The main electronics box on our rail trolley needs a cover that lifts straight off its base. Datum: the middle of the box's lower front edge; 10 a year.

- The base is 407 mm wide outside. Its rear wall's outer face is 210.5 mm back, and the wall is 176 mm high.
- M4 threads in the base: on each side 29 and 181 mm back, 13 up; in the rear wall 62 and 186 mm either side of centre, 165 up.
- Air slots in the rear wall reach up to 153 mm.
- A front panel with two fans, 407 wide and 178.5 high, is welded inside the cover.
- A 0.44 kg satellite receiver, 100 × 135 mm, sits on top, centred 160 back and 112 right, over a seal. Its sockets, 24 mm across, point down at its middle. Two M4 screws from below are offset 40 mm along and 57.5 mm across, at its front left and rear right corners.

Plugs are pushed into the rear wall with 40 N, and it must not give way. Rain falls on the roof.

Roof, both sides and a rear lip are one folded piece of 1.5 mm 5052, so no seam runs across the roof. The front stays open for the welded fan panel.

The sides are 180 mm high and stand outside the base, 408 mm apart and 411 mm over the outside. They hold it at the bottom through two 4.5 mm holes each. The base is 407 mm wide. Sides 407 mm apart would have no play on it, and a cover folded slightly narrow would jam instead of lifting off. The extra 1 mm gives 0.5 mm of play on each side, which the screws draw in. The fan panel has to fill the same width, so its designer is asked to make it 408 mm wide instead of 407.

The rear lip is there for the plugs. The base's rear wall is free at its top, and 40 N would bend it inward; four screws through the lip tie it to the roof. The lip is 25 mm high and ends at 155 mm, 2 mm above the air slots.

In the roof, a 30 mm hole passes the receiver's sockets with 3 mm all round, and two 4.5 mm holes take its screws. All three lie under the receiver, where its seal surrounds them. Inside bends are 1.5 mm.

CAD program (build123d, mm):

```python
"""Fan box cover."""

import math
from build123d import *

X, Y, Z = Vector(1, 0, 0), Vector(0, 1, 0), Vector(0, 0, 1)
SIDES = (-1, 1)
BASE = (Align.CENTER, Align.CENTER, Align.MIN)
CUT = Mode.SUBTRACT
CLEAR = {3: 3.4, 4: 4.5, 5: 5.5, 6: 6.6, 8: 9, 10: 11}
BEND_R = {1.5: 1.5, 2: 2.5, 3: 4, 4: 5}  # inside radius for each sheet
BOX_T = 1.5
FAN_BOX = (212, 410, 180)
FAN_BOX_SCREW_X, FAN_BOX_SCREW_Z = (29, 181), 13
COVER_LIP = 25
COVER_PLAY = 0.5  # on each side of the base, so that the cover lifts off
LIP_SCREW_Y = (-186, -62, 62, 186)
LIP_SCREW_Z = 165
RECEIVER_AT, RECEIVER, RECEIVER_HOLE = (160, 112), (100, 135, 34), 30


def sin(degrees):
    return math.sin(math.radians(degrees))


def cos(degrees):
    return math.cos(math.radians(degrees))


def unit_holes(size, centre=(0, 0)):
    """The two fixing holes under a bought case, across its diagonal."""
    return [(centre[0] + s * (size[0] / 2 - 10), centre[1] + s * (size[1] / 2 - 10)) for s in SIDES]


def rods(points, way, d, length, mode=Mode.ADD):
    with Locations(*[Plane(Vector(point), z_dir=way) for point in points]):
        Cylinder(d / 2, length, align=BASE, mode=mode)


def holes(points, way, d, depth):
    rods(points, way, d, depth, CUT)


def through(points, way, d, depth=70):
    holes([Vector(point) - way * (depth / 2) for point in points], way, d, depth)


def flange(root, way, up, width, height, t, angle=90, wing=0, radius=None):
    """Folds a flange toward up. root: the middle of the edge where the flat ends, on its inside face;
    way: outward in the flat; height: over the outside; wing: widens it past the bend."""
    r = radius or BEND_R[t]
    plane = Plane(Vector(root), x_dir=way, z_dir=way.cross(up))

    def spot(reach, turn, on=0):
        return reach * sin(turn) + on * cos(turn), r - reach * cos(turn) + on * sin(turn)

    with BuildSketch(plane) as bend:
        with BuildLine():
            for reach in (r, r + t):
                ThreePointArc(spot(reach, 0), spot(reach, angle / 2), spot(reach, angle))
            for turn in (0, angle):
                Line(spot(r, turn), spot(r + t, turn))
        make_face()
    extrude(bend.sketch, width / 2, both=True)
    straight = height - r - t
    with BuildSketch(plane) as leg:
        Polygon(spot(r, angle), spot(r + t, angle), spot(r + t, angle, straight), spot(r, angle, straight), align=None)
    extrude(leg.sketch, width / 2 + wing, both=True)


def bores(points, d):
    with Locations(*points):
        Circle(d / 2, mode=CUT)


BOX_BEND = BEND_R[BOX_T] + BOX_T

length, width, height = FAN_BOX
width += 2 * COVER_PLAY
half, top = width / 2 - BOX_BEND, height - BOX_T
with BuildPart() as cover:
    with BuildSketch(Plane.XY.offset(top)):
        Rectangle(length - BOX_BEND, 2 * half, align=(Align.MIN, Align.CENTER))
        bores(unit_holes(RECEIVER, RECEIVER_AT), CLEAR[4])
        bores([RECEIVER_AT], RECEIVER_HOLE)  # the receiver's sockets
    extrude(amount=BOX_T)
    flange((length - BOX_BEND, 0, top), X, -Z, 2 * half, COVER_LIP, BOX_T)
    for s in SIDES:
        flange(((length - BOX_BEND) / 2, s * half, top), Y * s, -Z, length - BOX_BEND, height, BOX_T)
    through([(x, 0, FAN_BOX_SCREW_Z) for x in FAN_BOX_SCREW_X], Y, CLEAR[4], width)
    holes([(length, y, LIP_SCREW_Z) for y in LIP_SCREW_Y], -X, CLEAR[4], BOX_T)

result = cover.part
```
